Inside this body a steel rotor, 55.92 mm across and 49.94 mm long, turns at 1,450 rpm with two sprung vanes that can reach out 8 mm, and together they form the first stage of an oil-sealed vacuum pump, 4,000 a year. From the shaft axis (x right, y up), gas arrives through a 14 mm duct in the rear plate at (−37, 22) and leaves through a 10 mm opening in the front plate at (19, 25); surplus gas escapes upward at x = 11 under a rubber flap 35 × 15 mm, held by an M4 screw at x = −11, which must lie under oil. Both plates rise to y = 49, and a 5 mm hole through the front one at (11, 43) lets in oil from the second stage's well, which is dammed equally high. M6 screws pass at (±24, 42) and (±32, −35), 6 mm dowels at (±41, −14), and a spray guard is screwed on top with M4 at x = −39, 10 and 40 mm from the rear face.

Clearances decide the sizes. A 64 mm bore set 4 mm below the shaft leaves 32 − 4 − 27.96 = 0.04 mm at the top, between inlet and outlet, and lets the vanes reach 8 mm at the bottom. The body is 50 mm long, 0.06 mm more than the rotor. Grey iron grows almost like the steel rotor, so these gaps last when warm. It is sand-cast, bored, ground and honed.

The inlet is a channel 14 mm wide from the duct into the bore. It is only 28 mm deep, so 22 mm of unbroken bore still carries the vane tips past it. A 10 mm channel, 14 deep, leads to the front plate.

The flap lies in a well 36 mm wide with its floor at y = 40. The well is open at both ends, and the plates dam it 9 mm deep, so oil stays over the flap. Between well and upper screw holes 2.7 mm of iron remains.

The part in CadQuery (millimetres):

```python
"""First stator."""

from math import atan2, degrees, hypot
import cadquery as cq

COARSE = {4: 0.7, 5: 0.8, 6: 1, 8: 1.25}
DRAFT = 1.1
BORE = 64
OFFSET = 4
FIRST_L = 50
BLOCK_HALF, BLOCK_BOTTOM, DECK, DECK_STOCK = 51, -49, 50, 2.5
WELL_W, WELL_FLOOR, VALVE_X = 36, 40, 11
TIES = [(-24, 42), (24, 42), (32, -35), (-32, -35)]
DOWELS = [(-41, -14), (41, -14)]
PORT_X = 37
INLET = (-PORT_X, 22)
TRANSFER_OUT = (19, 25)
BAFFLE_X = -46
BAFFLE_EDGE = 7
BAFFLE_SCREWS = (10, 40)
DUCT_D = 14


def through(d, points):
    """Holes through the whole length of the block."""
    return cq.Workplane("XY", origin=(0, 0, -1)).pushPoints(points).circle(d / 2).extrude(FIRST_L + 2)


def drilled(d, depth, points, level):
    """Holes at (x, z) points, down from a face at height y = level."""
    return cq.Workplane("XZ", origin=(0, level, 0)).pushPoints(points).circle(d / 2).extrude(depth)


def tapped(d, depth, points, level):
    """Threaded holes with the deeper pilot holes that are drilled first."""
    pitch = COARSE[d]
    return drilled(d, depth, points, level).union(drilled(d - pitch, depth + 2 * pitch, points, level))


def groove(width, depth, start, end, z):
    """A round-ended groove between two centres, forward from z."""
    dx, dy = end[0] - start[0], end[1] - start[1]
    return (
        cq.Workplane("XY", origin=(0, 0, z))
        .center((start[0] + end[0]) / 2, (start[1] + end[1]) / 2)
        .slot2D(hypot(dx, dy) + width, width, degrees(atan2(dy, dx)))
        .extrude(depth)
    )


top = DECK + DECK_STOCK
outline = (
    cq.Sketch()
    .push([(0, (top + BLOCK_BOTTOM) / 2)])
    .rect(2 * BLOCK_HALF, top - BLOCK_BOTTOM)
    .reset()
    .vertices("<Y")
    .fillet(28)
    .reset()
    .vertices(">Y")
    .fillet(5)
    .reset()
)
block = cq.Workplane("XY").placeSketch(outline).extrude(FIRST_L, taper=DRAFT)

# the plates dam the well, so that the valve lies under oil
deck = cq.Workplane("XY").center(0, DECK + 10).rect(3 * BLOCK_HALF, 20).extrude(FIRST_L)
well = cq.Workplane("XY").center(0, WELL_FLOOR + 10).rect(WELL_W, 20).extrude(FIRST_L)

result = (
    block
    .cut(deck)
    .cut(well)
    # Tie screw and dowel holes
    .cut(through(6.6, TIES))
    .cut(through(6, DOWELS))
    .cut(through(BORE, [(0, -OFFSET)]))
    # valve holes
    .cut(drilled(8, 17, [(VALVE_X, FIRST_L / 2)], WELL_FLOOR))
    .cut(tapped(4, 8.5, [(-VALVE_X, FIRST_L / 2)], WELL_FLOOR))
    .cut(groove(DUCT_D, 28, INLET, (-22, 12), 0))
    .cut(groove(10, 14, TRANSFER_OUT, (15, 20), FIRST_L - 14))
    .cut(tapped(4, 8.5, [(BAFFLE_X + BAFFLE_EDGE, z) for z in BAFFLE_SCREWS], DECK))
)
```
